Needed: 3,600 rollers a year, six for each parasol, to guide the boom's carriage in an extruded aluminium track.

The track is 49 mm deep between its back wall and its front lips. The roller turns on a fixed 14 mm stainless axle, midway between them. Along the axle it has 11.9 mm, from the carriage's leg to a small guide rib on the track's side wall. Where lip and side wall meet there is a 1.5 mm fillet, on the side away from the leg.

The carriage travels 0.8 m, twice a day, at hand speed. Full uplift on the canopy puts about 1.2 kN on the worst roller; with a side gust as well, about 2.9 kN for a moment. Rain and grit get in, nobody will grease it, and a sunlit mast can be 40 degrees warmer than the workshop.

With no grease and an anodised track to protect, acetal is the choice: it runs dry on stainless steel and does not scratch the aluminium. The shape is a plain ring, turned from rod.

The diameter is 48.4 mm, so the roller has 0.6 mm in the 49 mm track. It touches either the back wall or the lips, never both, and can therefore roll. Forty degrees of warming adds about 0.2 mm, so it stays free.

The width of 11 mm leaves 0.9 for side play. On the 14 mm axle the 2.9 kN peak gives 2,900 / (14 x 11) = 19 MPa, which acetal takes for a moment at this speed. The bore is 14.2 mm, for running clearance. One edge has a 1 mm chamfer; that side faces outward and keeps the tread off the fillet in the track's corner.

The model, in FreeCAD:

```python
"""Roller."""

import FreeCAD as App
import Part
from FreeCAD import Vector

PIN = 14
EYE_R = (PIN + 0.2) / 2
ROLLER_D = 48.4
ROLLER_WIDTH = 11

roller = Part.makeCylinder(ROLLER_D / 2, ROLLER_WIDTH)
top_edges = [e for e in roller.Edges if e.BoundBox.ZMin > ROLLER_WIDTH / 2]
roller = roller.makeChamfer(1, top_edges)
roller = roller.cut(Part.makeCylinder(EYE_R, ROLLER_WIDTH + 2, Vector(0, 0, -1)))

result = roller
Part.show(result)
```
